A drone's folding arm is locked by a latch whose pull rod is anchored in the hinge bracket. Design the anchor, on which the rod also swings when the latch opens.

The bracket has a reamed 8 mm bore across a boss that is 23.2 mm wide there. A slot 9 mm wide cuts the boss in the middle; the rod stands in it. The rod is 6 mm across flats and ends in an M4 thread behind a square shoulder that has to be drawn up tight. The threaded end is 6 mm long, and its first 1.2 mm is a relief groove. Nothing may stick out of the boss.

With the latch shut the rod pulls steadily with 1.8 kN. Farm chemicals and water get in, and nobody will grease it. 8,000 a year.

The rod has to swing and to be anchored, so a cross pin that turns in the bracket does both. It is turned from 420 stainless, then hardened and tempered to about 50 HRC, as this steel resists wear and wet well only when hard.

Diameter is 7.95 mm, for 0.05 mm of play in the bore, and length 19.5 mm, which keeps the pin inside the boss even when it shifts. A shoulder can't seat on a round surface, so the pin has a flat 3 mm from its axis. The flat is 9.5 mm long, a little more than the slot, and gives the shoulder a seat 5.2 mm wide.

The M4 thread goes right through the remaining 7 mm, so the rod's 4.8 mm of thread is fully engaged and its end doesn't come out behind. Once screwed in, the rod also keeps the pin from sliding right out. But the rod has 1.5 mm of room to each side in the slot, and the pin shifts with it. A 23 mm pin, just inside the boss while centred, would then stick out by about 1.4 mm. At 19.5 mm its end gets no further than 19.5 / 2 + 1.5 = 11.25 mm from the boss's middle, and the boss reaches 11.6 mm. Bending beside the thread is the hard case: 900 N × up to 7.3 mm, from the rod's axis to the middle of the pin's bearing on each side, / 13 mm³ is some 505 MPa. Soft 420 yields at some 350 MPa and would bend; hardened, it yields above 1,300 MPa. The thread's notches add to the stress, so a pull test must confirm it. Chamfers of 0.5 mm help it into the bore.

The model, in OpenSCAD:

```openscad
// Long pin.

$fn = 96;

PIN_D = 8;
PIN_PLAY = 0.05;
LONG_PIN_LENGTH = 19.5;  // stays inside the boss when the rod shifts by 1.5 in its slot
PIN_FLAT = 3;
LONG_FLAT_W = 9.5;
PIN_CHAMFER = 0.5;
TAP_D = 4;  // threads are plain at the major diameter
TAP_DEPTH = 9;

module chamfered_pin(r, length, c) {
    rotate_extrude()
        polygon([
            [0, -length / 2],
            [r - c, -length / 2],
            [r, -length / 2 + c],
            [r, length / 2 - c],
            [r - c, length / 2],
            [0, length / 2]
        ]);
}

difference() {
    chamfered_pin((PIN_D - PIN_PLAY) / 2, LONG_PIN_LENGTH, PIN_CHAMFER);

    // flat
    translate([PIN_FLAT, -5, -LONG_FLAT_W / 2])
        cube([2, 10, LONG_FLAT_W]);

    // tapped hole, from the flat out through the back
    translate([PIN_FLAT + 1, 0, 0])
        rotate([0, -90, 0])
            cylinder(d = TAP_D, h = TAP_DEPTH + 1);
}
```
